- White trim for the right flank of a toy robot's blue waist, from beside the belly round to the side seam.
- Datum: middle of the crotch on the body's seam; x to the robot's left, y back, z up. This flank is at negative x.
- Body surface under it, in ABS: a full oval, 31.2 half wide and 21.5 deep in front at z 39.5, changing to 30.1 and 22.5 at z 60, 29 and 24.3 at z 66, and 27 and 25.3 at z 72.
- The body has two 2.4 mm holes along y, at x −19.6, z 56.5 and x −21.5, z 47.
- Free area: above the pelvis at z 42.6 and below the chest at z 61. It may run higher inside an arch whose edge goes from x −22, z 57.5 to x −11, z 75. The belly frame's edge runs from x −17.2, z 42 to x −11, z 62.3.
- Must stay on when the 450 g robot falls 850 mm, and when a child picks at it.
- 100,000 a year.

This is trim, so it should be thin, sit close and give a fingernail nothing to lift. I mould it in white ABS, which bonds to an ABS body with solvent and needs no paint. The plate follows the oval about 1.2 mm thick, with a second field 0.4 mm higher toward the side for relief.

Two pegs of 2.25 mm go into the 2.4 mm holes. Two of them fix its place and its angle, and the gap leaves room for the solvent. Everything points along y, pegs and studs included, so a plain two-part mould opens without slides, with 0.6° on the panel's edges.

The two round studs near the side seam are 6.6 mm across. Solid, they would sink as they cool, so they are hollow from behind with walls of about 1.5 mm. Both studs stand at x −28.3, where the body covers the hollows. Further out, at x −30 for the upper stud and −29.6 for the lower, the hollows would reach past the body's side and open backward at the seam, 1.6 by 4 mm and 0.7 by 3 mm, and a fingernail could hook in there. The heads reach forward to y −18, to stand clear of the oval. The upper inner corner runs up into the chest's arch and fills the space beside the belly frame.

The model, in CadQuery:

```python
"""Waist panel right."""

import math
import cadquery as cq

WALL = 1.5
DRAFT = 1.0  # degrees, on skins
RIB_DRAFT = 0.6  # degrees, on ribs, bosses and bores
FIT = 0.1  # between mouldings that stand
FAR = 45.0  # takes a cut or a rib through any wall
PEG_D = 2.4
# Rows (z, half width, front y, fullness) of the torso's front half
WAIST = [(39.5, 31.2, -21.5, 2.8), (52, 30.8, -21.7, 2.8), (60, 30.1, -22.5, 2.8), (66, 29, -24.3, 2.8), (72, 27, -25.3, 2.8), (80, 23, -24.5, 2.8)]
WAIST_PANEL, PANEL_T = [(17.6, 42.9), (36, 42.9), (36, 60.4), (19.6, 60.4), (15.6, 66.6), (11.4, 62.8)], 1.2
WAIST_STEP = [(24.5, 43.4), (36, 43.4), (36, 59.9), (23.5, 59.9), (20.4, 52, 14)]
WAIST_STUDS, WAIST_STUD_D, WAIST_STUD_Y = [(28.3, 56.7), (28.3, 48.4)], 6.6, -18.0  # far enough in for the body to cover their hollows
WAIST_PEGS = [(19.6, 56.5), (21.5, 47)]


def lean(length, degrees=RIB_DRAFT):
    return abs(length) * math.tan(math.radians(degrees))


def outline(corners, inset, y):
    """The closed wire of an outline at y, moved inward, its arcs on the same centres."""
    points = [cq.Vector(*c[:2]) for c in corners]
    path = cq.Workplane("XZ", origin=(0, y, 0))
    for i, corner in enumerate(corners):
        a, b, c = points[i - 1], points[i], points[(i + 1) % len(points)]
        p, q = (b - a).normalized(), (c - b).normalized()
        at = b + cq.Vector(-p.y - q.y, p.x + q.x) * (inset / (1 + p.dot(q)))
        if len(corner) > 2:
            r, half = corner[2] - inset, p.getAngle(q) / 2
            start, end = at - p * (r * math.tan(half)), at + q * (r * math.tan(half))
            middle = at + (q - p).normalized() * (r / math.cos(half) - r)
            path = path.lineTo(start.x, start.y).threePointArc((middle.x, middle.y), (end.x, end.y))
        elif i:
            path = path.lineTo(at.x, at.y)
        else:
            path = path.moveTo(at.x, at.y)
    return path.close().val()


def prism(corners, y0, y1):
    """An outline extruded from y0 to y1, narrowing by the draft."""
    wires = [outline(corners, 0, y0), outline(corners, lean(y1 - y0), y1)]
    return cq.Workplane(obj=cq.Solid.makeLoft(wires, True))


def peg(at, tip, root):
    """Goes into a hole of PEG_D, to be cemented."""
    r, edge = (PEG_D - 1.5 * FIT) / 2, 0.3
    return (
        cq.Workplane("XY", origin=(at[0], 0, at[1]))
        .polyline([(0, tip), (r - edge, tip), (r, tip - edge), (r + lean(root - tip), root), (0, root)])
        .close()
        .revolve(360, (0, 0), (0, 1))
    )


def stud(at, d, tip, root):
    """A round-headed rivet that stands along the mould's pull."""
    draft = math.radians(DRAFT)
    t = 0.45 * d / math.tan(math.pi / 4 + draft / 2)
    return (
        cq.Workplane("XY", origin=(at[0], 0, at[1]))
        .moveTo(0, tip)
        .lineTo(d / 2 - t, tip)
        .tangentArcPoint((d / 2 + t * math.sin(draft), tip + t * math.cos(draft)), relative=False)
        .lineTo(d / 2 + lean(root - tip, DRAFT), root)
        .lineTo(0, root)
        .close()
        .revolve(360, (0, 0), (0, 1))
    )


def running(steps):
    """The distance covered at the start and after each step."""
    run = [0]
    for step in steps:
        run.append(run[-1] + step)
    return run


def step_at(run, s):
    """The index of the step that holds the distance s."""
    return min(sum(r <= s for r in run), len(run) - 1) - 1


def eased(rows, count):
    """Rows at even steps, on curves that pass through the given ones and never overshoot them."""
    steps = [math.hypot(b[0] - a[0], max(abs(q - p) for p, q in zip(a[1:3], b[1:3]))) for a, b in zip(rows, rows[1:])]
    rates = [[(q - p) / h for p, q in zip(a, b)] for a, b, h in zip(rows, rows[1:], steps)]
    slopes = [rates[0], *([2 * p * q / (p + q) if p * q > 0 else 0 for p, q in zip(a, b)] for a, b in zip(rates, rates[1:])), rates[-1]]
    run, out = running(steps), []
    for i in range(count):
        s = run[-1] * i / (count - 1)
        k = step_at(run, s)
        t, h = (s - run[k]) / steps[k], steps[k]
        out.append([
            (1 + 2 * t) * (1 - t) ** 2 * a + t * (1 - t) ** 2 * h * p + t * t * (3 - 2 * t) * b + t * t * (t - 1) * h * q
            for a, b, p, q in zip(rows[k], rows[k + 1], slopes[k], slopes[k + 1])
        ])
    return out


def outside(rows, gap):
    """Rows (z, half width, height, n) of the body grown by gap all round."""
    fine = eased(rows, 240)
    first, last = rows[0][0] - gap, rows[-1][0] + gap
    out = []
    for v in [first, *(r[0] for r in fine[::8] if first + 0.3 < r[0] < last - 0.3), last]:
        near = [(r, math.sqrt(max(gap ** 2 - (r[0] - v) ** 2, 0))) for r in fine if abs(r[0] - v) <= gap + 1e-6]
        sizes = [max(r[i] + reach for r, reach in near) for i in (1, 2)]
        out.append((v, *sizes, min(fine, key=lambda r: abs(r[0] - v))[3]))
    return out


def hull(gap, mid=0.0, count=16):
    """The front half of the torso grown by gap, lofted from its parting at y = mid; n is 2 for an
    ellipse and 4 for a full section."""
    rows = eased(outside([(v, half, mid - front, n) for v, half, front, n in WAIST], gap), count)
    wires = []
    for k, (v, half, h, n) in enumerate(rows):
        a, b = rows[max(k - 1, 0)], rows[min(k + 1, count - 1)]
        steep = min(math.hypot(1, abs(b[1] - a[1]) / max(b[0] - a[0], 0.01)), 4)
        slope = lean(steep * h, 1.5)
        # the end sections lean in, so that flat ends have draft too
        tilt = lean(1, DRAFT) * (rows[0][0] + rows[-1][0] - 2 * v) / (rows[-1][0] - rows[0][0])
        fine = []
        for t in range(201):
            c = math.cos(t * math.pi / 200)
            rise = math.sin(t * math.pi / 200) ** (2 / n) if 0 < t < 200 else 0
            u = (half - slope * rise) * math.copysign(abs(c) ** (2 / n), c)
            fine.append(cq.Vector(u, mid - h * rise, v + tilt * h * rise))
        run = running((q - p).Length for p, q in zip(fine, fine[1:]))
        points = [fine[0]]
        for i in range(1, 12):
            s = run[-1] * i / 12
            j = step_at(run, s)
            points.append(fine[j] + (fine[j + 1] - fine[j]) * ((s - run[j]) / (run[j + 1] - run[j])))
        points.append(fine[-1])
        ways = [cq.Vector(-slope, -way * h, way * tilt * h).normalized() * (run[-1] / 12) for way in (1, -1)]
        curve = cq.Edge.makeSpline(points, tangents=ways, parameters=list(range(13)), scale=False)
        wires.append(cq.Wire.assembleEdges([curve, cq.Edge.makeLine(fine[-1], fine[0])]))
    return cq.Workplane(obj=cq.Solid.makeLoft(wires))


def waist_panel_room(gap, stud_wall):
    room = hull(gap, mid=0.05)
    for at in WAIST_STUDS:
        room = room.union(stud(at, WAIST_STUD_D - 2 * stud_wall, WAIST_STUD_Y + stud_wall, 1))
    return room


def make_waist_panel_left():
    """White flank with two studs; its pegs are cemented into the torso."""
    panel = hull(PANEL_T + FIT).intersect(prism(WAIST_PANEL, 1, -FAR))
    panel = panel.union(hull(PANEL_T + 0.5).intersect(prism(WAIST_STEP, 0, -FAR)))
    for at in WAIST_STUDS:
        panel = panel.union(stud(at, WAIST_STUD_D, WAIST_STUD_Y, 0))
    room = waist_panel_room(FIT * 0.6, WALL)
    for at in WAIST_PEGS:
        room = room.cut(peg(at, -16.6, -FAR))
    return panel.cut(room)


result = make_waist_panel_left().mirror("YZ")
```
